A round vacuum chamber closes with a flat, loose acrylic pane, and we need the ring that seals between them. The pane weighs only 15 N, and that weight alone must start the seal before the pump pulls.

Heights are from the floor of the groove, which runs from 125 to 129 mm radius. Its inner wall is 5 mm high and forms the chamber's rim. Its outer wall is 3.5 mm high and ends at 130.7 mm radius, with free space beyond. The resting pane's face is at 6 mm and is flat out to 133.5 mm radius. Under vacuum it sinks to 5 mm and lands on the rim.

The ring must stay in when the lid opens, yet come out by hand for cleaning. It meets water and ethanol vapour at up to 65 °C, and mild detergent. 400 a year.

Two stages of closing ask for two shapes in one section. A thin lip makes first contact, and a solid foot seals once the air presses.

The lip leans outward to 132.4 mm radius and tapers from about 1 mm to 0.7 mm. It stands 0.8 mm above the resting pane, so the pane's weight only has to bend it, not squeeze rubber. Outside air then pushes it against the pane. The foot is 5.8 mm high. When the pane lands at 5 mm it is squeezed 0.8 mm, or 14%, and the metal rim takes the rest of the load.

The foot is 2.8 mm wide in the 4 mm groove, which leaves room for the rubber to bulge. A rib on each side brings it to 4.4 mm, 10% over the groove, so it grips but still pulls out by hand. Silicone stays soft when warm. It is pressed in a two-part mould that parts at the lip's tip; the ribs strip off.

The model, in CadQuery:

```python
"""Lid seal. Two ribs on its foot grip the groove; the pane's weight bends the lip, and air pressure then seats the pane on the foot."""

import cadquery as cq

SHEET = 1.5
LID_Z = 289
PANE_Z = LID_Z + SHEET
SEAT_Z = 168
SEAL_R = (125, 129)
SEAL_Z = 116.5
SEAL_IN, SEAL_OUT, SEAL_RIB, SEAL_H = SEAL_R[0] + 0.6, SEAL_R[1] - 0.6, 0.8, PANE_Z - SEAT_Z - SEAL_Z
SEAL_INSIDE = [(SEAL_IN, SEAL_H - 0.2), (SEAL_IN, 2.6), (SEAL_IN - SEAL_RIB, 1.8), (SEAL_IN, 1), (SEAL_IN, 0)]
SEAL_OUTSIDE = [(SEAL_OUT, 0), (SEAL_OUT, 1), (SEAL_OUT + SEAL_RIB, 1.8), (SEAL_OUT, 2.6), (SEAL_OUT, SEAL_H - 2), (SEAL_OUT + 4, SEAL_H + 0.2)]
SEAL_TOP = [(SEAL_OUT + 3.6, SEAL_H + 0.8), (SEAL_OUT - 0.3, SEAL_H - 1), (SEAL_OUT - 1, SEAL_H - 0.2)]


def turned(*outline):
    """A body of revolution from (r, z) corners."""
    return cq.Workplane("XZ").polyline(outline).close().revolve(360, (0, 0, 0), (0, 1, 0))


result = turned(*SEAL_INSIDE, *SEAL_OUTSIDE, *SEAL_TOP)
```
